- Separates a cabinet's filtered-air chamber, below, from its electrical bay.
- Meets four walls, 447.6 mm apart across (x) and 977.6 mm along (y). Datum: centre of the top face.
- Air pipe, 114.3 mm outside and 111.3 mm bore, stands on it at (-135, 0).
- Passing through: a 25 mm cable conduit at (175, 430); two 24 mm conduits at (185, -395) and (185, -445); M20 cable glands at (-155, -455) and (-95, -455); M8 hose unions at (-90, 240) and (-40, 240).
- A pressure switch sits on M4 studs at (-113, 420) and (-17, 420).
- A switchgear plate of about 10 kg stands on top and needs a flat surface.
- Screws enter the chamber through the cabin-side wall, 30 mm below the top face.
- The chamber is at up to 470 Pa, when a new filter lets the jets leave at 28 m/s (½ × 1.2 kg/m³ × 28²): 0.4476 × 0.9776 m² × 470 = 206 N upward.
- No coating may flake into the air.
- 200 a year.

The deck must be airtight and flat, and pass pipes and cables at fixed places. The forces are modest: 206 N of air pressure upward, about 100 N of switchgear downward. A 1.2 mm sheet of 304 with folded edges does this, and bare stainless has nothing to flake.

It is laser cut, which makes all the holes in one setting without tools, then folded into a shallow tray. The 20 mm rims stiffen the sheet and give a flange to weld to each wall. They point down, which leaves the top clear for the switchgear. They also end 10 mm above the line of the wall screws; rims of 30 mm would lie in their way.

- **Air pipe:** the hole equals the pipe's bore, 111.3 mm, so no edge stands in the flow.
- **Conduits:** holes are 0.2 mm larger than the tubes, a gap that a weld closes.
- **Corners:** open reliefs let the four rims fold freely; sealant fills them afterwards.

CAD program (build123d, mm):

```python
"""Control deck. The right cabinet's upper deck, which carries the electrics.

Built upside down: the origin is the centre of the top face, but z points down, and a place (x, y) of the brief lies at (x, -y).
"""

from build123d import *

WIDTH = 1700
BODY_H = 2250
LEG_H = 90
DOORWAY_W = 800
TUBE = 50
SKIN = 1.2
INNER_X = DOORWAY_W / 2
OUTER_X = WIDTH / 2
ROOF_Z = LEG_H + BODY_H
EAVES_Z = ROOF_Z - TUBE
CORNER_GAP = 0.2  # between the walls of a folded pan
CABINET_L = 980
CABINET_X = (INNER_X + OUTER_X) / 2
DECK_W, DECK_L, DECK_RIM = OUTER_X - INNER_X - 2 * SKIN, CABINET_L - 2 * SKIN, 20
FAN_DECK_Z = 670
UPPER_DECK_Z = 1980
CONDUIT_D, CONDUIT_XY, CONDUIT_OVER = 25, (800, 430), 10  # blower cable through the pressure chamber
RISER_D = 114.3
RISER_X = 490
ROUND_WALL = 1.5  # of conduit and riser
SWITCH_XY = (560, 420)
SWITCH_PITCH = 96
UNION_THREAD = 8
TAP_Y = 240
DECK_TAP_XS = (535, 585)
GLAND_D = 20
ISOLATOR_Y = -420
ISOLATOR_WELL_ZS = (1510, 1770)
MAINS_CONDUIT_D = 24
MAINS_CONDUIT_YS = (ISOLATOR_Y + 25, ISOLATOR_Y - 25)
CLEAR = {3: 3.2, 3.5: 4, 4: 4.5, 4.8: 5.5, 5: 5.5, 6: 6.6, 8: 8.2}
RIGHT = (1, 0, 0)
UP = (0, 0, 1)
DOWN = (0, 0, -1)
UNDER = (Align.CENTER, Align.CENTER, Align.MAX)
BOTH = (1, -1)


def at(x, y, z, way=UP, across=None):
    """A place whose z points along way; on a wall its y is up."""
    return Location(Plane((x, y, z), across or (RIGHT if way in (UP, DOWN) else Vector(UP).cross(Vector(way))), way))


FAN_DECK, UPPER_DECK, TOP_RING = (at(CABINET_X, 0, z, DOWN) for z in (FAN_DECK_Z, UPPER_DECK_Z, EAVES_Z))
PRESSURE_SWITCH = at(*SWITCH_XY, UPPER_DECK_Z)
DECK_GLANDS = [at(x, -455, UPPER_DECK_Z) for x in (470, 530)]
MAINS_CONDUIT_X, MAINS_CONDUIT_ZS = 810, (ISOLATOR_WELL_ZS[1] - CONDUIT_OVER, UPPER_DECK_Z + CONDUIT_OVER)
MAINS_CONDUIT_FEET, MAINS_CONDUIT_TOPS = ([at(MAINS_CONDUIT_X, y, z, way) for y in MAINS_CONDUIT_YS] for z, way in zip(MAINS_CONDUIT_ZS, (DOWN, UP)))
DECK_TAPS = [at(x, TAP_Y, UPPER_DECK_Z) for x in DECK_TAP_XS]
SWITCH_STUDS = [PRESSURE_SWITCH * Pos(s * SWITCH_PITCH / 2, 0) for s in BOTH]


def outline(*corners):
    """A closed sketch through (x, y) or (x, y, radius)."""
    with BuildSketch() as shape:
        Polygon(*[c[:2] for c in corners], align=None)
        for c in corners:
            if len(c) > 2:
                fillet(shape.vertices().sort_by_distance((c[0], c[1], 0))[0], c[2])
    return shape.sketch


def folded(t, *path):
    """The section of folded sheet that lies left of the path. A corner's third value is its inside radius; else that is t."""
    ways = [(Vector(b[:2]) - Vector(a[:2])).normalized() for a, b in zip(path, path[1:])]
    near, far = [], []
    for point, before, after in zip(path, [ways[0], *ways], [*ways, ways[-1]]):
        across = Vector(point[:2]) + Vector(UP).cross(before + after) * (t / (1 + before.dot(after)))
        r, turn = point[2] if len(point) > 2 else t, before.cross(after).Z
        radii = ((), ()) if abs(turn) < 1e-9 else ((r + t,), (r,)) if turn > 0 else ((r,), (r + t,))
        near.append((*point[:2], *radii[0]))
        far.append((across.X, across.Y, *radii[1]))
    return outline(*near, *far[::-1])


def channel(t, w, h, r=None):
    return folded(t, (-w / 2, h), (-w / 2, 0, r or t), (w / 2, 0, r or t), (w / 2, h))


def holes(seat, spots, d, depth=8):
    """Cuts the piece in hand, which sits at seat, along the fasteners at spots."""
    with Locations(*[seat.inverse() * s * Pos(0, 0, 2) for s in spots]):
        Cylinder(d / 2, depth + 2, align=UNDER, mode=Mode.SUBTRACT)


def pan(w, l, h, t, r=None):
    """Sheet on z = 0 with four walls folded up, and a relief in each corner."""
    relief = (r or t) + 1.5 * t
    with BuildPart() as tray:
        for plane, across, along in ((Plane.XZ, w, l), (Plane.YZ, l, w)):
            extrude(plane * channel(t, across, h, r), along / 2 - relief, both=True)
            with BuildSketch(plane):
                with Locations(*[(s * (across - t) / 2, (h + relief) / 2) for s in BOTH]):
                    Rectangle(t, h - relief)
            extrude(amount=along / 2 - t - CORNER_GAP, both=True)
    return tray.part


def make_upper_deck():
    with BuildPart() as deck:
        add(pan(DECK_W, DECK_L, DECK_RIM, SKIN))
        holes(UPPER_DECK, [at(RISER_X, 0, UPPER_DECK_Z)], RISER_D - 2 * ROUND_WALL)
        holes(UPPER_DECK, [at(*CONDUIT_XY, UPPER_DECK_Z)], CONDUIT_D + 0.2)
        holes(UPPER_DECK, DECK_TAPS, CLEAR[UNION_THREAD])
        holes(UPPER_DECK, SWITCH_STUDS, 4)
    return deck.part


with BuildPart() as deck:
    add(make_upper_deck())
    holes(UPPER_DECK, DECK_GLANDS, GLAND_D + 0.2)
    holes(UPPER_DECK, MAINS_CONDUIT_TOPS, MAINS_CONDUIT_D + 0.2, 2 * CONDUIT_OVER)

result = deck.part
```
